- Base plate of a 48 kg two-wheeled robot; everything else stands on it. 500 a year.
- Datum: turning centre, x aft, y sideways. Underside 14 mm above a dry floor.
- Covers around it: inside radius 232, flats at y = ±202.
- Two wheel drives: M6 screws at x = ±38 and ±66, y = ±153; 5 mm dowels at x = ±52. The wheels turn outside y = ±163.
- Castors at x = −178 and 170 sweep 51 mm radius. Their posts (M8) stand at y = −66; their pillars (M6) at x = −156 and 148, y = 113 and 128.
- Battery, 74 × 250, leaves downward at x = −74, gripped by hand.
- Circuit boards, 76 × 254 together, leave downward at x = 78.
- A camera looks down through 56 × 70 at the centre.
- 43 small screws, M3 to M5, hold brackets and hatches from above or below.
- Weight low down is welcome.

One flat plate can carry all of this, so it is laser cut from 8 mm S235, drilled in a jig and powder coated with its threads and dowel holes masked. Steel puts weight where a tall robot wants it. Eight millimetres sinks an M8 countersunk head, whose cone is 4.5 mm deep, and gives M5 screws 1.6 diameters of thread without nuts.

The outline is a 225 mm radius with flats at 198, inside the covers. Castor openings of 54 mm radius clear the sweep by 3 mm and run out through the rim. The battery well is 76 × 252, with four finger notches 15 mm deep. The board bay is 80 × 258. Its edge at x = 118 would overlap the rear castor's opening at x = 116 and leave sharp points, so a 70 mm throat joins them. The dowel holes are 5.02 mm, held within a 0.1 mm zone, because they set both wheels parallel. They stay bare: powder 0.06 mm thick would close them to 4.9 mm, and the 5 mm dowels would not go in.

The model, in CadQuery:

```python
"""Chassis."""

from math import cos, radians, sin, tan
import cadquery as cq

WALL = 3  # covers and tray
DRAFT = 1  # the covers' upright walls lean by this
BASE_R = 235
BASE_FLAT = 205
SKIRT_Z = 18
ARCH_R = 57
SCREW_Z = 55
PANEL_SCREW_ANGLE = 45
SIDE_SCREW_X = 68
BAR_MID = 28.5
TAPE_ARC_W = 10
BAR_ARC = dict(r=224, screws=7)
CHASSIS_T, CHASSIS_R, CHASSIS_FLAT = 8, 225, 198
CASTOR_MID = -4  # both castors trail aft, so the pair stands forward of the axle; the x of castors, beam and pillars counts from here
CASTOR_X = 174
CASTOR_ROOM = 54
PILLAR_X = 147
PILLAR_T = 10
PILLAR_SCREWS = (113, 128)
POST_Y = -66
BATTERY_X, BATTERY = -74, (74, 250, 86)
BATTERY_WELL = (BATTERY[0] + 2, BATTERY[1] + 2)
NOTCH = (15, 24)
NOTCH_Y = 58
HATCH_HOLES = (54, 266)
STRAP_SCREW_Y = BATTERY[1] / 2 + 12
COVER_ANGLE = dict(foot_hole=14, foot_pitch=11)
CORNER_ANGLE = dict(foot_hole=13, foot_pitch=20)
CORNER_SENSOR_AT = (112, 168)  # they look straight ahead, along both edges of the path
CAMERA_SCREW_Y = 54
VIEW = (56, 70, 10)  # the camera sees 67 x 84 of the floor
RELAY_AT = (133, -108.5)
RAIL_HOLES = 17
CONTACTOR_AT = (176, 90)
CONTACTOR_HOLES = 56
RESISTOR_AT = (106, 160)
RESISTOR_HOLES = (18.3, 19.8)
STRAP_AT = (-14, 100)  # antistatic strap, between the two hatches
BOARD_X = 78
BAY = (80, 258)
BAY_THROAT = 70
BAY_HOLES = (60, 272)
BRACKET_Z = (146, 160)
BRACKET_MID = sum(BRACKET_Z) / 2
BRACKET_SCREWS, BRACKET_DOWELS = (-66, -38, 38, 66), (-52, 52)
CLEAR = {3: 3.4, 4: 4.5, 5: 5.5, 6: 6.6, 8: 9}
LEAN = tan(radians(DRAFT))


def polar(r, angle):
    return r * cos(radians(angle)), r * sin(radians(angle))


def grid_of(a, b, at=(0, 0)):
    return [(at[0] + u * a / 2, at[1] + v * b / 2) for u in (-1, 1) for v in (-1, 1)]


def sunk(m):
    """Countersink for an ISO 10642 head."""
    return round(2.24 * m + 0.06, 1)


def pos(x, y=0):
    return cq.Location((x, y, 0))


def turn(angle):
    return cq.Location((0, 0, 0), (0, 0, 1), angle)


def bracket_behind(r, angle, deep):
    """Where an angle stands that lies against the inside of a wall, behind one of its screws."""
    return turn(angle) * pos(r - deep * cos(radians(DRAFT)))


def shell_brackets():
    """Behind the screws of the tail's shell and panel: two in the flats, two in the panel."""
    drop = (SCREW_Z - SKIRT_Z) * LEAN
    sides = [pos(SIDE_SCREW_X) * bracket_behind(BASE_FLAT - drop, a, WALL) for a in (-90, 90)]
    return sides + [bracket_behind(BASE_R - drop, a, 2 * WALL + 0.25) for a in (-PANEL_SCREW_ANGLE, PANEL_SCREW_ANGLE)]


def tape_screws(arc):
    return [polar(arc["r"] - TAPE_ARC_W / 2, side * arc["screws"]) for side in (-1, 1)]


def angle_feet(size):
    return [(-size["foot_hole"], side * size["foot_pitch"] / 2) for side in (-1, 1)]


def spots(places, *points):
    """The (x, y) of points of a piece, at each of its places."""
    return [(place * pos(x, y)).toTuple()[0][:2] for place in places for x, y in points]


NOSE = turn(180)
COVER_BRACKETS = [half * place for half in (turn(0), NOSE) for place in shell_brackets()]
CORNER_BRACKETS = [NOSE * pos(CORNER_SENSOR_AT[0], side * CORNER_SENSOR_AT[1]) for side in (1, -1)]
COVER_FEET = spots(COVER_BRACKETS, *angle_feet(COVER_ANGLE))
CORNER_FEET = spots(CORNER_BRACKETS, *angle_feet(CORNER_ANGLE))
DRIVE_SCREWS = [(x, side * BRACKET_MID) for side in (-1, 1) for x in BRACKET_SCREWS]
DRIVE_DOWELS = [(x, side * BRACKET_MID) for side in (-1, 1) for x in BRACKET_DOWELS]
DOWEL_HOLE = 5.02  # each pair is a round and a diamond dowel; they are pulled through it, and a drive then slides out sideways
CASTOR_AT = [CASTOR_MID + side * CASTOR_X for side in (-1, 1)]
POSTS = [(x, POST_Y) for x in CASTOR_AT]
PILLAR_FEET = [(CASTOR_MID + side * (PILLAR_X + PILLAR_T / 2), y) for side in (-1, 1) for y in PILLAR_SCREWS]
BAY_SCREWS = grid_of(*BAY_HOLES, (BOARD_X, 0))
BAR_ARCS = [NOSE * turn(side * BAR_MID) for side in (1, -1)]
BAR_FEET = spots(BAR_ARCS, *tape_screws(BAR_ARC))
HATCH_SCREWS = grid_of(*HATCH_HOLES, (BATTERY_X, 0))
STRAP_FEET = [(BATTERY_X, side * STRAP_SCREW_Y) for side in (-1, 1)]
CAMERA_FEET = [(0, side * (CAMERA_SCREW_Y + 3)) for side in (-1, 1)]
RAIL_FEET = [(RELAY_AT[0] + side * RAIL_HOLES / 2, RELAY_AT[1]) for side in (-1, 1)]
CONTACTOR_FEET = [(CONTACTOR_AT[0], CONTACTOR_AT[1] + side * CONTACTOR_HOLES / 2) for side in (-1, 1)]
RESISTOR_FEET = grid_of(*RESISTOR_HOLES, RESISTOR_AT)[::3]
CHASSIS_TAPS = {3: BAR_FEET + RESISTOR_FEET, 4: COVER_FEET + CORNER_FEET + CAMERA_FEET + RAIL_FEET + CONTACTOR_FEET + HATCH_SCREWS + BAY_SCREWS + [STRAP_AT], 5: STRAP_FEET}
UNDERSIDE = cq.Plane(origin=(0, 0, 0), xDir=(1, 0, 0), normal=(0, 0, -1))


def from_below(points):
    """Points of the chassis as seen on its underside, where y runs the other way."""
    return [(x, -y) for x, y in points]


def rounded_block(width, length, r, points):
    return cq.Workplane("XY").pushPoints(points).rect(width, length).extrude(CHASSIS_T).edges("|Z").fillet(r)


plate = (
    cq.Workplane("XY")
    .circle(CHASSIS_R)
    .extrude(CHASSIS_T)
    .intersect(cq.Workplane("XY").rect(2 * CHASSIS_R, 2 * CHASSIS_FLAT).extrude(CHASSIS_T))
    # wheels
    .pushPoints([(0, -CHASSIS_FLAT), (0, CHASSIS_FLAT)])
    .rect(2 * ARCH_R, 2 * (CHASSIS_FLAT - BRACKET_Z[1] - 1))
    .cutBlind(CHASSIS_T)
    # the castors swing here
    .pushPoints([(x + side * CASTOR_ROOM, 0) for side, x in zip((-1, 1), CASTOR_AT)])
    .slot2D(4 * CASTOR_ROOM, 2 * CASTOR_ROOM)
    .cutBlind(CHASSIS_T)
    .pushPoints([(BOARD_X, 0)])
    .rect(*BAY)
    .cutBlind(CHASSIS_T)
    .pushPoints([((BOARD_X + CASTOR_AT[1]) / 2, 0)])
    .rect(CASTOR_AT[1] - BOARD_X, BAY_THROAT)
    .cutBlind(CHASSIS_T)
    .edges("|Z")
    .filter(lambda e: abs(e.Center().y) > 1 and all(abs(e.Center().x - x) > 1 for x in CASTOR_AT))
    .fillet(4)
)

# the battery is changed from below
plate = (
    plate.cut(rounded_block(*VIEW, [(0, 0)]))
    .cut(rounded_block(*BATTERY_WELL, 3, [(BATTERY_X, 0)]))
    .cut(rounded_block(BATTERY_WELL[0] + 2 * NOTCH[0], NOTCH[1], 6, [(BATTERY_X, -NOTCH_Y), (BATTERY_X, NOTCH_Y)]))
)

plate = (
    plate.copyWorkplane(cq.Workplane(UNDERSIDE))
    .pushPoints(from_below(DRIVE_SCREWS + PILLAR_FEET))
    .cskHole(CLEAR[6], sunk(6), 90)
    .pushPoints(from_below(POSTS))
    .cskHole(CLEAR[8], sunk(8), 90)
    .pushPoints(from_below(DRIVE_DOWELS))
    .cskHole(DOWEL_HOLE, 5.8, 90)
)
for m, points in CHASSIS_TAPS.items():
    plate = plate.pushPoints(from_below(points)).hole(m)

result = plate
```
